In our fragrance mister an upright mesh disc sprays forward. This part leads the mist to the mouth, clamps the disc's rubber seal, and sends back whatever settles. Nothing may leak into the head, which holds electronics.

The datum is the mouth's axis at the front face of the disc's seat; Z points forward, Y up.

- Seat: 21 mm across. The seal lies in a pocket in it, 18.7 mm across, with a lobe 5.2 mm wide that reaches down. It needs about 30 N and is then at Z −0.6. Its opening is 11.5 mm, and its 1.3 mm drain hole is at Y −9.4.
- Screw holes in the seat: 1.7 mm screws at (±10.6, 3.9) and (±9.3, −6.5).
- Collar on the face: 10.7 mm bore from Z 4.55 to 7.25, then a mouth of 7.2 mm. An O-ring 8.5 x 1.2 mm seals there.

Water-based perfume, 85 °C in a parked car, 100,000 a year.

PP stands perfume, and injection moulding forms funnel, plate and spout in one.

The inside widens from 7.1 mm at the mouth to 11.5 mm at the seal, so its floor falls backward, at about 19° over most of its length. A groove 1.3 mm wide and 0.9 mm deep takes the liquid on down to the seal's drain hole.

The spout is 8.8 mm outside. In the 10.7 mm collar this leaves 0.95 mm for the 1.2 mm O-ring, a squeeze of a fifth. A shoulder of 10.5 mm behind the ring backs it and centres the cone in the collar.

A 0.6 mm spigot, shaped like the seal, presses it. The 30 N is shared by four screws, 7.5 N each. The plate is only 1.4 mm thick, so a pad 1.2 mm thick and a rib down towards the drain stiffen it. Otherwise it could bow and open the seal at its lowest point, where the liquid stands.

The model, in CadQuery:

```python
"""Mouth cone. Holds the disc in its seat and leads the mist to the mouth; Z points out of the face. Its floor falls back to the drain."""

import math
import cadquery as cq

DRAFT = 0.7
PLAY = 0.1
FACE_Y = -21
WINDOW_T = 2
MASK_T = 0.15
FLOOR_T = 1.6
RECESS_Y = FACE_Y + WINDOW_T + MASK_T
FLOOR_Y = RECESS_Y + FLOOR_T
MOUTH_D = 7.2
CLEAR_D = 1.9
BOSS_D = 3.8
CONE_SCREW_R, CONE_SCREW_ANGLES = 11.3, (20, -35)  # a pair over the mouth's axis, and a pair that holds the seal shut at the drain
WEB_Y = -6.8
DRAIN_R, DRAIN_D, DRAIN_GROOVE, LOBE_W = 9.4, 1.3, 0.9, 5
SEAT_OUTER_D, SEAT_DEPTH = 21, 3.2  # for a 16 mm mesh disc in its seal
SEAT_Y = WEB_Y - SEAT_DEPTH
DISC_T = 0.7
SEAL_D, SEAL_BORE, SEAL_LIP, SEAL_SQUEEZE = 18.5, 11.5, 1.2, 0.25
CONE_T = 1.4
SPOUT_D = 8.8
SPOUT_L = 1.6
COLLAR_BORE = 10.7
CONE_PAD_D, CONE_PAD_T, CONE_RIB_W, CONE_RIB_R = 18.8, 1.2, 3, 11.2
SPOUT_END_Y = FLOOR_Y + 0.2
CONE_SPIGOT = SEAT_DEPTH - DISC_T - 2 * (SEAL_LIP - SEAL_SQUEEZE)


def pair(x, y):
    return [(-x, y), (x, y)]


def keyhole(diameter, lobe_width, height, taper=0):
    """A disc round the mouth's axis, with a lobe that reaches down round the drain."""
    lobe = (
        cq.Workplane("XY")
        .center(0, -DRAIN_R / 2)
        .slot2D(DRAIN_R + lobe_width, lobe_width, 90)
        .extrude(height, taper=taper)
    )
    return cq.Workplane("XY").circle(diameter / 2).extrude(height, taper=taper).union(lobe)


def cone_screws():
    """The places of the mouth cone's screws, round the mouth."""
    return [place for angle in map(math.radians, CONE_SCREW_ANGLES)
            for place in pair(CONE_SCREW_R * math.cos(angle), CONE_SCREW_R * math.sin(angle))]


def cone_ear(place, width):
    """An arm from the mouth's axis to one of those screws."""
    x, y = place
    return (
        cq.Workplane("XY")
        .center(x / 2, y / 2)
        .slot2D(CONE_SCREW_R + width, width, math.degrees(math.atan2(y, x)))
        .extrude(CONE_T)
    )


length = SEAT_Y - SPOUT_END_Y
step, pilot, spout = length - SPOUT_L, COLLAR_BORE / 2 - PLAY, SPOUT_D / 2

cone = keyhole(SEAT_OUTER_D, LOBE_W + 1, CONE_T)
for place in cone_screws():
    cone = cone.union(cone_ear(place, BOSS_D + 0.6))
cone = cone.cut(cq.Workplane("XY").pushPoints(cone_screws()).circle(CLEAR_D / 2).extrude(CONE_T))

# a pad, and a rib down to the drain, keep the plate flat on the seal
pad = cq.Workplane("XY", origin=(0, 0, CONE_T)).circle(CONE_PAD_D / 2).extrude(CONE_PAD_T, taper=DRAFT)
rib = (
    cq.Workplane("YZ")
    .polyline([(0, CONE_T), (0, step - 1.2), (-SEAL_BORE / 2 - 1, step - 1.2), (-CONE_RIB_R, CONE_T)])
    .close()
    .extrude(CONE_RIB_W / 2, both=True)
)
spigot = keyhole(SEAL_D, LOBE_W, CONE_SPIGOT, taper=20).mirror("XY")
cone = cone.union(pad).union(rib).union(spigot)

# spout: a pilot for the shell's collar, then the O-ring's seat
cone = cone.union(
    cq.Workplane("XZ")
    .polyline([(0, 0), (SEAL_BORE / 2 + 1, 0), (SEAL_BORE / 2 + 0.7, CONE_T), (pilot, step - 1.2), (pilot, step - 0.15), (pilot - 0.15, step), (spout, step),
               (spout, length - 0.2), (spout - 0.2, length), (0, length)])
    .close()
    .revolve(360, (0, 0, 0), (0, 1, 0))
)
bore = (
    cq.Workplane("XZ")
    .polyline([(0, -CONE_SPIGOT), (SEAL_BORE / 2, -CONE_SPIGOT), (MOUTH_D / 2 + 0.05, step), (MOUTH_D / 2 - 0.05, length), (0, length)])
    .close()
    .revolve(360, (0, 0, 0), (0, 1, 0))
)
drain = (
    cq.Workplane("XY", origin=(0, -DRAIN_R / 2, -CONE_SPIGOT))
    .slot2D(DRAIN_R + DRAIN_D, DRAIN_D, 90)
    .extrude(DRAIN_GROOVE, taper=5)
)

result = cone.cut(bore).cut(drain)
```
